This part carries 20 A, and 300 A for 1 s, between two wire clamps in a terminal block moulded in polyamide. We need 2 million a year.

Measure x along the block from the level link, and height from the part's underside.
- Wires press inward on vertical faces at x = -28.45 and 31.15, 8.3 mm up. Each may be pulled upward with 50 N.
- At each face a spring's window, 3.0 mm wide, comes down over the part's end and grips it 9.4 mm up. Metal there may be 0.8 mm thick at most.
- Above 9.7 mm the wire needs the space outside and just inside these faces. A roof notch 1.5 to 3.1 mm inboard, with its ceiling at 12.85 mm and a crush rib down to 12.6, can take upward load.
- A ferrule next door limits the top edge to 1.5 mm wide.
- Contact slots: 1.6 x 1.0 mm at x = 0 and 2.2 x 1.0 at x = 21.6, long side along x.
- The seat is 4.45 mm wide.

The fault current picks the material. In a 4.45 mm seat I can use strip 4.3 mm wide; at 0.76 mm thick it keeps 2.5 mm² beside a 1.0 mm slot. That is 120 A/mm², and copper that starts at 20 °C warms about 83 K in one second, as its resistance grows with the heat. Brass would rise over four times as much.

The part is a U, 59.6 mm long, stamped and bent in a progressive die with 0.65 mm inner radii. Each upright narrows at 8.1 mm to a 2.8 mm tongue, which passes the 3.0 mm window. Above the grip it cranks inward by 1.6 mm, which clears the wire and puts the tip, 12.7 mm up, against the rib in the roof notch. The last 1.7 mm taper to 1.2 mm wide for the neighbour's ferrule.

A 0.1 mm ridge embossed at 8.3 mm bites the wire, since a smooth face would leave this side to friction. Whether it holds 50 N needs a test.

The model, in build123d:

```python
"""Lower bar, drawn on its side: Y is the height from its underside, Z runs across the strip."""

from build123d import *

LEFT, RIGHT = -18.9, 21.6  # datums of the lower clamps
BAR_T, BAR_R = 0.76, 0.65
BAR_W, TONGUE_W = 4.3, 2.8
TIP_W, TIP_L = 1.2, 1.7  # the tongue's end tapers, for creepage to a ferrule in the neighbour's entry
UPRIGHT, BAR_SHOULDER = 9.55, 8.1  # outer face of the upright, and where it narrows to the tongue
BAR_END = [UPRIGHT - BAR_R - BAR_T, (90, BAR_R, 8.3), (58, BAR_R, 0.8), (-58, BAR_R, 0.8)]  # straight, then (bend, inner radius, straight)
NICKS, BASE_NICK, NICK = (1.8, 5.9), 7.8, 0.2  # nicks in the edges: heights on the upright, place on the base, depth
CARRIER = 7.0  # a nick lies at each side of where the bar was cut from its strip
SLOT_W, JUMPER_SLOT, LINK_SLOT = 1.0, 2.2, 1.6  # for a jumper's pin and the level link's tip; 2.5 mm2 stay beside them
LOWER_BAR = (LEFT, RIGHT, [(0, LINK_SLOT), (RIGHT, JUMPER_SLOT)])
RIDGE_AT, RIDGE_L, RIDGE_W, RIDGE_H = 8.3, 1.2, 0.9, 0.1  # contact ridge, which bites the wire opposite the window's edge


def strip(start, heading, runs, thickness):
    """The edge of a bent strip, from the start and heading of its middle line."""
    with BuildSketch(mode=Mode.PRIVATE) as edge:
        with BuildLine():
            ends = []
            for side in (-thickness / 2, thickness / 2):
                line = first = PolarLine(Vector(start) + Vector(0, side).rotate(Axis.Z, heading), runs[0], heading)
                for angle, radius, length in runs[1:]:
                    arc = JernArc(line @ 1, line % 1, radius + thickness / 2 - (side if angle > 0 else -side), angle)
                    line = PolarLine(arc @ 1, length, direction=arc % 1)
                ends.append((first @ 0, line @ 1))
            for pair in zip(*ends):
                Line(*pair)
        make_face()
    return edge.face()


def bar(left, right, slots):
    """A U of copper strip between two clamp datums."""
    with BuildPart() as piece:
        with BuildSketch():
            end = strip((0, BAR_T / 2), 0, BAR_END, BAR_T)
            add([Pos(right, 0) * end, Pos(left, 0) * end.mirror(Plane.YZ)])
            if right > left:
                with Locations((left, 0)):
                    Rectangle(right - left, BAR_T, align=Align.MIN)
        extrude(amount=BAR_W / 2, both=True)
        with BuildSketch(Plane.YZ):
            with Locations(*[(BAR_SHOULDER + 5, way * (TONGUE_W / 2 + 1)) for way in (-1, 1)]):
                RectangleRounded(10, 2, 0.3)
            with Locations(*[(v, way * BAR_W / 2) for v in NICKS for way in (-1, 1)]):
                RegularPolygon(NICK, 4)
            tip = end.bounding_box().max.Y
            corner = Polygon((tip - TIP_L, TONGUE_W / 2), (tip, TIP_W / 2), (tip, TONGUE_W / 2), align=None)
            mirror(corner, about=Plane.XZ)
        extrude(amount=right + 2 * UPRIGHT, both=True, mode=Mode.SUBTRACT)
        with BuildSketch(Plane.XZ):
            for x, length in slots:
                with Locations((x, 0)):
                    RectangleRounded(length, SLOT_W, 0.3)
            nicks = [left - BASE_NICK, right + BASE_NICK, *[(left + right) / 2 + way * (CARRIER / 2 + NICK) for way in (-1, 1)]]
            with Locations(*[(x, way * BAR_W / 2) for x in nicks for way in (-1, 1)]):
                RegularPolygon(NICK, 4)
        extrude(amount=-BAR_T, mode=Mode.SUBTRACT)
        for datum, way in (left, -1), (right, 1):
            for depth, mode in (0, Mode.ADD), (BAR_T, Mode.SUBTRACT):  # the ridge is embossed: a hollow lies behind it
                with BuildSketch(Plane((datum + way * (UPRIGHT - depth), RIDGE_AT, 0), x_dir=(0, 0, 1), z_dir=(way, 0, 0))):
                    Rectangle(RIDGE_L + 2 * RIDGE_H, RIDGE_W + 2 * RIDGE_H)
                extrude(amount=RIDGE_H, taper=45, mode=mode)
    return piece.part


result = bar(*LOWER_BAR)
```
